- This is the clockwise propeller, seen from above, of a 43.5 g indoor quadcopter. It sits under its motor and pushes air down.
- Datum: the lower end face of the motor bell's hub, on the shaft's axis.
- Shaft: 1.5 mm, round and plain, projecting 2.8 mm below the datum. The hub's face is 3 mm across.
- Bell: turns with the shaft, 10.3 mm across, from 0.4 to 5.3 mm above.
- Guard: bore 42.4 mm. Fixed parts overhead start 5.4 mm above the datum out to radius 13 mm, and 3.8 mm above at radius 20 mm. Blades should stay above the guard's lower edge, 1.7 mm below the datum.
- Duty: at least 22 g of lift at 30,000 rpm, on 1.5 mN m lasting and 3 mN m peak.
- Owners fit and remove it with their fingers.
- 120,000 a year.

Blades nearly 5 mm deep do not fit between the hub's face and the guard's edge, so they must stand beside the bell. A cup does this: 12.5 mm across with a wall of 0.86 to 1 mm, it clears the bell by at least 0.13 mm and carries four blades to a 40 mm circle.

It is injection moulded in PA6. The blades thin from about 0.9 mm at the cup to 0.7 mm outboard, and this shop fills no clear PC blade under 1 mm. Seen along the axis they do not overlap, so a two-plate tool releases them. The cup's outside leans to suit the tool half that forms it: below the blades it widens upward by 0.6° a side, and above them it narrows by 0.6° a side, to 12.4 mm across at the mouth. If it widened all the way, it would undercut the upper half by up to 5.5 mm x tan 0.6° = 0.06 mm. Between two blades the parting climbs from the trailing edge of one to the leading edge of the next, along a step of about 0.1 mm at most. Spin at 30,000 rpm pulls the root with about 2 MPa: 1,130 kg/m³ x (3,142 rad/s)² x (0.020² - 0.006²) / 2.

Three flats in the bore press on the shaft with 0.07 mm of interference on the diameter. They lie between the three spokes of the cup's end, where the boss can flex. The estimate is 15 to 35 N to fit and 5 mN m of drive, both to be tested. Thrust holds the boss against the hub.

CAD program (build123d, mm):

```python
"""Propeller CW. z = 0 is the cup's lower end and +z points up to the motor; the brief's datum, the hub's face, is at z = 2.2 (PROP_SEAT)."""

import math
from build123d import *

PAD_Z = 17.4
SHAFT_D = 1.5
BELL_HUB_END = -7
PROP_Z, BLADES = 8.2, 4
CUP_D, CUP_H, CUP_WALL, CUP_END_T, CUP_DRAFT = 12.5, 6.7, 1, 1.6, 0.6  # the cup runs clear of the bell
PROP_BOSS_D, CUP_SPOKE_W, CUP_MARK_D, CUP_MARK_R = 3.2, 2, 1.1, 4.6
PROP_BORE, PROP_GRIP = 1.8, 0.07
BLADE = ((3.6, -3.4, 3.4, 6.1, 0.9, 1.1), (7, -4.2, 4.3, 5.8, 1.1, 0.85), (11, -4.4, 4.5, 5.35, 1.45, 0.75), (16, -3.3, 3.7, 4.7, 2.2, 0.7), (19.9, -1.5, 1.7, 4.1, 3.05, 0.7))
BLADE_CAMBER, BLADE_EDGE = 0.04, 0.2
AEROFOIL = ((0.05, 0.82), (0.15, 0.96), (0.3, 1), (0.55, 0.95), (0.75, 0.9), (0.87, 0.82), (0.94, 0.5), (1, 0))
# y, z of the upper tool half's share of the cup's outside: its lower edge runs inside the blade, then climbs from the trailing edge to the next blade
OVER_BLADE = ((3.9, 8), (-5.5, 8), (-3.9, 0.9), (0.2, 3.9), (3.9, 6))


def tan(angle):
    return math.tan(math.radians(angle))


def prism(face, plane, start, end):
    """The face laid on the plane and drawn from start to end along its normal."""
    return Solid.extrude(plane.offset(start) * face.face(), plane.z_dir * (end - start))


def hub_windows(outer, inner, spoke):
    """Three windows between three spokes."""
    with BuildSketch() as sketch:
        Circle(outer)
        Circle(inner, mode=Mode.SUBTRACT)
        with PolarLocations(outer / 2 + 0.5, 3):
            Rectangle(outer + 1, spoke, mode=Mode.SUBTRACT)
        fillet(sketch.vertices(), 0.5)
    return sketch.sketch


def prism_all(sketch, low, high):
    return [prism(face, Plane.XY, low, high) for face in sketch.faces()]


def blade_line(row, hand):
    """Trailing edge, crown and leading edge of a blade's mean line."""
    r, trail_y, lead_y, lead_z, trail_z, _ = row
    trail, lead = Vector(r, hand * trail_y, trail_z), Vector(r, hand * lead_y, lead_z)
    return trail, (trail + lead) / 2 + Vector(0, 0, BLADE_CAMBER * (lead - trail).length), lead


def blade(hand):
    """A cambered, twisted aerofoil with a round nose, thickest at 30% of the chord and running out to a fine trailing edge."""
    sections = []
    for row in BLADE:
        mean = Edge.make_three_point_arc(*blade_line(row, hand)[::-1])
        sides = [[mean @ t + mean.tangent_at(t).rotate(Axis.X, turn * hand) * (BLADE_EDGE + share * (row[-1] - BLADE_EDGE)) / 2 for t, share in AEROFOIL] for turn in (90, -90)]
        upper, lower = [Edge.make_spline(side, parameters=[t for t, _ in AEROFOIL]) for side in sides]
        nose = mean @ AEROFOIL[0][0] - mean.tangent_at(AEROFOIL[0][0]) * (sides[0][0] - sides[1][0]).length * 0.35
        sections.append(Wire([upper, Edge.make_line(sides[0][-1], sides[1][-1]), lower, Edge.make_three_point_arc(sides[1][0], nose, sides[0][0])]))
    return Solid.make_loft(sections)


PROP_SEAT = PAD_Z + BELL_HUB_END - PROP_Z  # the boss stops on the bell's hub, and thrust keeps it there


def cup_room():
    inner = CUP_D / 2 - CUP_WALL
    with BuildPart() as part:
        with BuildSketch(Plane.XZ):
            foot, mouth = [inner + z * tan(CUP_DRAFT) for z in (CUP_END_T, CUP_H)]
            Polygon((PROP_BOSS_D / 2, CUP_END_T), (foot, CUP_END_T), (mouth, CUP_H - 0.2), (mouth + 0.4, CUP_H + 0.2), (0, CUP_H + 0.2), (0, PROP_SEAT), (PROP_BOSS_D / 2 - 0.05, PROP_SEAT), align=None)
        revolve(axis=Axis.Z)
    return part.part


def over_blades(hand):
    """What is cut from the cup's outside over the blades, so that it narrows toward the mouth and frees the upper tool half."""
    with BuildSketch() as section:
        Polygon(*[(hand * y, z) for y, z in OVER_BLADE][::hand], align=None)
    with BuildPart() as part:
        with PolarLocations(0, BLADES):
            add(prism(section.sketch, Plane.YZ, 3, CUP_D / 2 + 1))
        add(Solid.make_cone(CUP_D / 2, CUP_D / 2 - 2 * CUP_H * tan(CUP_DRAFT), 2 * CUP_H), mode=Mode.SUBTRACT)
    return part.part


def shaft_bore():
    """A round with three flats, which lie between the spokes."""
    with BuildSketch() as sketch:
        Circle(PROP_BORE / 2)
        RegularPolygon((SHAFT_D - PROP_GRIP) / 2, 3, major_radius=False, mode=Mode.INTERSECT)
    return sketch.sketch


hand = -1

with BuildPart() as part:
    with BuildSketch():
        Circle(CUP_D / 2)
    extrude(amount=CUP_H, taper=-CUP_DRAFT)
    chamfer(part.edges().sort_by(Axis.Z)[0], 0.3)
    add(over_blades(hand), mode=Mode.SUBTRACT)
    with PolarLocations(0, BLADES):
        add(blade(hand))
    add(cup_room(), mode=Mode.SUBTRACT)
    add(prism_all(hub_windows(CUP_D / 2 - CUP_WALL - 0.2, PROP_BOSS_D / 2 + 0.05, CUP_SPOKE_W), -1, CUP_END_T + 0.5), mode=Mode.SUBTRACT)
    with PolarLocations(CUP_MARK_R, 3):
        Cylinder(CUP_MARK_D / 2, 0.2, mode=Mode.SUBTRACT)
    extrude(shaft_bore(), amount=PROP_SEAT, mode=Mode.SUBTRACT)
    with Locations((0, 0, PROP_SEAT)):
        Cone(SHAFT_D / 2 - 0.1, SHAFT_D / 2 + 0.5, 0.7, mode=Mode.SUBTRACT)

result = part.part
```
